- Covers the power terminals of an outdoor load bank; IP54 shut, and propped open at 130° while cables are bolted on.
- Datum: hinge line and middle of the 685 wide opening. The opening's top is 1.25 above the hinge line.
- Cable grommets below the flap start 426 under the hinge line and must stay clear.
- Seal: foam on a ledge 22 behind the front face, squeezed from 8 to 5.
- Two surface hinges, 251 either side of the middle; M5 screws 22 below the hinge line, 44 apart.
- Latch 332 below the hinge line: dish 106 × 86, with four M4 studs 62 to each side, 40 above and 46 below its centre.
- The only stay acts through a rib 297 left of the middle.
- Someone may pull any corner of the open flap with 200 N.
- 100 a year.

The hard case is the open flap. Its stay is at the left, so a pull at the lower right corner twists the whole sheet: 200 N × 420 mm = 84 N m. Beside the latch's cutout only about 360 mm of section is left. In 2.66 mm sheet the shear stress there is 3 × 84,000 / (360 × 2.66²) ≈ 99 MPa. Plain DC01 may yield from 140 MPa in tension, or 81 in shear. S355 stands about 205 in shear, so I use that.

The sheet is laser cut and folded to a pan. Its edges are 17 deep, which leaves the foam 5 of the 22 mm. The corners are welded shut, so the rim on the foam has no break, and the flap is then powder coated.

It is 680 × 418.5, with 2.5 mm gaps at the top and sides. The lower edge ends 6.5 mm above the grommets. The latch drops into a cutout of 107 × 87.

The part in FreeCAD (millimetres):

```python
"""Wide flap. The origin is the middle of its front face, 210.5 below the hinge line; x runs right, y up and z outward."""

import math

import FreeCAD as App
import Part
from FreeCAD import Vector

MEDIUM = 2.66
CLEAR = {3: 3.4, 4: 4.5, 5: 5.5, 6: 6.6, 8: 9, 10: 11, 12: 13.5}  # ISO 273 clearance holes
CORNER_GAP = 0.2
REBATE, LEAF_GAP = 22, 2.5
LEAF_SEAL_SET = 5
LEAF_DEPTH = REBATE - LEAF_SEAL_SET
HINGE_HOLE = 22
FLAP_LOW = 392
FLAP_TOP = 813
LATCH_Z = 480
FLAP_H = FLAP_TOP - LEAF_GAP - FLAP_LOW
FLAP_Z, FLAP_AXIS_Z = FLAP_LOW + FLAP_H / 2, FLAP_TOP - LEAF_GAP / 2
WIDE = dict(x=-192, w=685, hinge=251, holes=4, pitch=137, hole=92, grommet=105, switch_side=1)
FLAP_T = MEDIUM
DISH_W = 106
DISH_H = 86
DISH_R = 10
LATCH_STUDS = [(x, y) for x in (-62, 62) for y in (-46, 40)]


def shifted(points, by):
    return [(u + by[0], v + by[1]) for u, v in points]


def drill(points, d):
    """Holes square to the sheet, through all."""
    return [Part.makeCylinder(d / 2, 3 * FLAP_T, Vector(x, y, -2 * FLAP_T)) for x, y in points]


def block(w, h, z0, z1, at=(0, 0), r=0):
    """A pad or pocket of w x h from z0 to z1."""
    corner = Vector(at[0] - w / 2, at[1] - h / 2, min(z0, z1))
    shape = Part.makeBox(w, h, abs(z1 - z0), corner)
    if r:
        upright = [e for e in shape.Edges if e.BoundBox.ZLength > abs(z1 - z0) / 2]
        shape = shape.makeFillet(r, upright)
    return shape


def channel(w, depth, t, length):
    """A U along Y, w wide outside, its back on z = 0 and its legs reaching down to depth."""
    half, y = w / 2, -length / 2
    bend = half - 2 * t  # both radii of a bend share this centre, 2 * t below the back

    def at(x, z):
        return Vector(x, y, z)

    def line(a, b):
        return Part.LineSegment(at(*a), at(*b)).toShape()

    def arc(side, r):
        k = r * math.sqrt(0.5)
        return Part.Arc(
            at(side * (bend + r), -2 * t),
            at(side * (bend + k), -2 * t + k),
            at(side * bend, -2 * t + r),
        ).toShape()

    edges = [
        line((-half, depth), (-half, -2 * t)),
        arc(-1, 2 * t),
        line((-bend, 0), (bend, 0)),
        arc(1, 2 * t),
        line((half, -2 * t), (half, depth)),
        line((half, depth), (half - t, depth)),
        line((half - t, depth), (half - t, -2 * t)),
        arc(1, t),
        line((bend, -t), (-bend, -t)),
        arc(-1, t),
        line((-half + t, -2 * t), (-half + t, depth)),
        line((-half + t, depth), (-half, depth)),
    ]
    section = Part.Face(Part.Wire(edges))
    return section.extrude(Vector(0, length, 0))


def pan(w, h, depth, t):
    """A sheet with four folded edges and relieved corners; its outside face lies on z = 0."""
    sides = channel(w, depth, t, h - 4 * t)
    ends = channel(h, depth, t, w - 4 * t).rotated(Vector(0, 0, 0), Vector(0, 0, 1), 90)
    return sides.fuse(ends).removeSplitter()


def tight_pan(w, h, depth, t):
    """A pan whose edges meet at the corners; these and their reliefs are welded shut, and the beads aren't drawn"""
    root, short = -2 * t, 2 * (t + CORNER_GAP)
    walls = []
    for side in (-1, 1):
        walls.append(block(t, h - short, root, depth, (side * (w - t) / 2, 0)))
        walls.append(block(w - short, t, root, depth, (0, side * (h - t) / 2)))
    return pan(w, h, depth, t).multiFuse(walls).removeSplitter()


def flap_hinge_screws(entry, v):
    return [(side * entry["hinge"] + u, v) for side in (-1, 1) for u in (-HINGE_HOLE, HINGE_HOLE)]


entry = WIDE

latch = (0, LATCH_Z - FLAP_Z)
part = tight_pan(entry["w"] - 2 * LEAF_GAP, FLAP_H, -LEAF_DEPTH, FLAP_T)
part = part.cut(block(DISH_W + 1, DISH_H + 1, -FLAP_T, 0, latch, DISH_R))
part = part.cut(drill(shifted(LATCH_STUDS, latch), CLEAR[4]))
part = part.cut(drill(flap_hinge_screws(entry, FLAP_AXIS_Z - HINGE_HOLE - FLAP_Z), CLEAR[5]))

result = part
Part.show(result)
```
